A 24 V power supply, 0.5 kg, has threads only in its underside, yet it must be fitted and removed from above while the machine's floor stays in place. Design what goes between the two.

Datum: the supply's centre, in mm. The supply is 97 x 159 and 30 high, with M3 threads at (±38.5, ±58.5). A screw may enter them by 2 mm at most, or it touches the electronics. The floor has M4 threads at (0, ±86), and 8 mm holes below the four M3 positions. A driver must reach the M4 screws past the supply's ends. The air is dry and indoor, and the machine stands still. Quantity: 300 a year.

A flat plate does it: the supply is screwed to the plate from below, and the plate to the floor from above, so both lift out together.

The thickness comes from the screws. An M3 x 4 through 2 mm of steel would enter the supply by exactly the 2 mm allowed, which leaves nothing for tolerances. With a screw 0.24 mm over length and a sheet 0.15 mm under thickness it would enter by 2.39 mm, and touch the electronics. So the plate is 2.5 mm thick. The same screw enters by 1.5 mm, which is three threads, and by 1.89 mm at most. The heads drop into the floor's 8 mm holes, so the plate lies flat.

It is 97 mm wide like the supply, and 185 mm long. That puts 6.5 mm of metal beyond each M4 hole's centre. The supply ends 6.5 mm short of the same centre, which leaves room for a button head of 7.6 mm and its key.

I laser it from galvanised steel, which needs no coating, and round the corners to 3 mm for the fitter's hands. There is nothing to fold.

The model, in build123d:

```python
"""Supply plate. The supply is screwed to it from below, and the two lift out together."""

from build123d import *

CLEAR = {3: 3.4, 4: 4.5, 5: 5.5, 6: 6.6, 8: 9}  # ISO 273 medium
SUPPLY_SCREWS = [(x, y) for x in (-38.5, 38.5) for y in (-58.5, 58.5)]
SUPPLY_PLATE, SUPPLY_PLATE_SCREWS = (97, 185), [(0, -86), (0, 86)]
GEAR_FOOT = 2.5  # keeps an M3 x 4 clear of the supply's electronics
UP = (0, 0, 1)
UNDER = (Align.CENTER, Align.CENTER, Align.MAX)
CUT = Mode.SUBTRACT


def on(out, level, spots):
    """Seats on the face that looks along out and lies at that level; spots give the other two coordinates, in the order x, y, z."""
    k = [abs(c) for c in out].index(1)
    return [Plane(origin=(*p[:k], level, *p[k:]), z_dir=out).location for p in spots]


def drilled(seats, d, depth):
    with Locations(*seats):
        Cylinder(d / 2, depth, align=UNDER, mode=CUT)


with BuildPart() as plate:
    with BuildSketch():
        RectangleRounded(*SUPPLY_PLATE, 3)
    extrude(amount=GEAR_FOOT)
    drilled(on(UP, GEAR_FOOT, SUPPLY_SCREWS), CLEAR[3], GEAR_FOOT)
    drilled(on(UP, GEAR_FOOT, SUPPLY_PLATE_SCREWS), CLEAR[4], GEAR_FOOT)

result = plate.part
```
